A drying rack's washing lines are strung between two of these, one across each end of a central spine. Taking the middle of the part as datum, a 19 mm square spigot is welded there to the face that looks along the rack. Ten cord guides with 8 mm shanks pass right through, front to back, at 90, 157, 224, 291 and 358 mm on either side. Each cord pulls about 100 N towards the other end of the rack. It stands outdoors in the rain, its ends will be closed with soft plugs reaching 14 mm in, and the whole rack may be no wider than 900 mm. We build 20,000 racks a year, so 40,000 of these.

The cords bend each half like a cantilever from the spigot's edge: 5 × 100 × (224 − 9.5) = 107 N·m. A 25 mm square tube with a 1.2 mm wall has a section modulus of about 830 mm³, so the stress is 129 MPa, comfortable in S355. Square tube also gives the spigot a flat to be welded to and the guides flat seats.

It is sawn from stock tube rolled from galvanised strip, which protects the inside, and powder coated after welding. At 780 mm long it leaves 32 mm beyond the outermost guide.

The guide holes are 8.3 mm, drilled through both walls in one pass. A 4 mm drain in the underside, 20 mm from each end, lies clear of the plug. The part is the same left and right, so one jig serves both ends of the rack.

CAD program (CadQuery, mm):

```python
"""Arm."""

import cadquery as cq

WIDTH = 780
TUBE = 25
WALL, CORNER = 1.2, 0.8  # tube wall and inside corner radius
DRAIN, ARM_DRAIN = 4, 20  # drain holes, and their place from an arm's ends
RUNS, FIRST_RUN, RUN_PITCH = 5, 90, 67  # on each side of the spine
GUIDE_HOLE = 8.3
RUN_Y = [FIRST_RUN + i * RUN_PITCH for i in range(RUNS)]
GUIDE_Y = [side * y for side in (-1, 1) for y in RUN_Y]


def square_tube(size, wall, length):
    bore = size - 2 * wall
    outside = cq.Workplane("XY").box(size, length, size).edges("|Y").fillet(CORNER + wall)
    inside = cq.Workplane("XY").box(bore, length, bore).edges("|Y").fillet(CORNER)
    return outside.cut(inside)


guide_holes = (
    cq.Workplane("YZ")
    .pushPoints([(y, 0) for y in GUIDE_Y])
    .circle(GUIDE_HOLE / 2)
    .extrude(TUBE, both=True)
)
drains = (
    cq.Workplane("XY")
    .pushPoints([(0, side * (WIDTH / 2 - ARM_DRAIN)) for side in (-1, 1)])
    .circle(DRAIN / 2)
    .extrude(-TUBE)
)
arm = square_tube(TUBE, WALL, WIDTH).cut(guide_holes).cut(drains)

result = arm
```
